Four tie bars hold our 4,000 kN die casting machine together. At the fixed platen each ends in a nut, which is what I need from you.

Take the platen's back as datum. The bar comes out of a 124 mm hole there, with an M120x6 thread, and ends 112 mm behind the platen, with a 4 mm chamfer. A lock plate 25.4 mm thick lies across the bar's end. Four M16 screws on a 176 mm circle hold it, and run on into threads in the platen. The platen's top edge is only 110 mm from the bar's axis. Beside each nut a guide for the shot unit's slide is bolted to the platen's back; it is 70 mm thick, and its side is 107 mm from the bar's axis.

The platen is cast steel. Each bar is pulled with 1,000 kN and let go again 200,000 times a year, so think of the bar's first threads, where such bars tend to break. The machine uses four nuts, 240 a year.

Under a load that comes and goes 200,000 times a year, the question is how evenly the threads share it. In a plain nut the turns next to the platen take far more than the rest.

So the bearing face has a ring groove, 8 mm wide and 28 mm deep, with a rounded floor. It leaves a lip 8 mm thick round the first threads, set back 1 mm from the platen. The lip stretches with the bar and passes load on to the turns behind it. Over the 107 mm that engage fully, the mean pressure on the flanks is 1,000 kN / 21,100 mm² = 47 MPa.

The nut is turned from 42CrMo4 hollow bar to 212 mm, which stays 4 mm inside the platen's edge and clears the slide's guide by 1 mm. Outside the groove it bears on 13,600 mm², or 74 MPa. Four 17.5 mm holes let the lock plate's screws through. At 112 mm long it ends level with the bar, so the lock plate lies flat on both.

CAD program (CadQuery, mm):

```python
"""Fixed nut."""

import cadquery as cq

CLEAR = {4: 4.5, 5: 5.5, 6: 6.6, 8: 9, 10: 11, 12: 13.5, 16: 17.5, 20: 22, 24: 26}  # ISO 273
BAR_D = 120
BAR_THREAD = BAR_D
NUT_GROOVE_R = (68, 76)
NUT_GROOVE_DEPTH = 28
FIXED_NUT_L = 112

inner, outer = NUT_GROOVE_R
fillet = 3
NUT_RELIEF = (
    cq.Workplane("XZ")
    .moveTo(0, 0)
    .lineTo(outer, 0)
    .lineTo(outer, NUT_GROOVE_DEPTH - fillet)
    .tangentArcPoint((outer - fillet, NUT_GROOVE_DEPTH), relative=False)
    .lineTo(inner + fillet, NUT_GROOVE_DEPTH)
    .tangentArcPoint((inner, NUT_GROOVE_DEPTH - fillet), relative=False)
    .lineTo(inner, 1)
    .lineTo(0, 1)
    .close()
    .revolve(360, (0, 0), (0, 1))
)


def make_fixed_nut():
    return (
        cq.Workplane("XY")
        .circle(212 / 2)
        .circle(BAR_THREAD / 2)
        .extrude(FIXED_NUT_L)
        .edges("%CIRCLE")
        .edges(cq.selectors.RadiusNthSelector(1))
        .chamfer(4)
        .faces(">Z")
        .edges(cq.selectors.RadiusNthSelector(0))
        .chamfer(1)
        .cut(NUT_RELIEF)  # the lip inside it stretches with the bar, and spreads the load over the threads
        .cut(
            cq.Workplane("XY")
            .polarArray(88, 0, 360, 4)
            .circle(CLEAR[16] / 2)
            .extrude(FIXED_NUT_L)
        )
    )


result = make_fixed_nut()
```
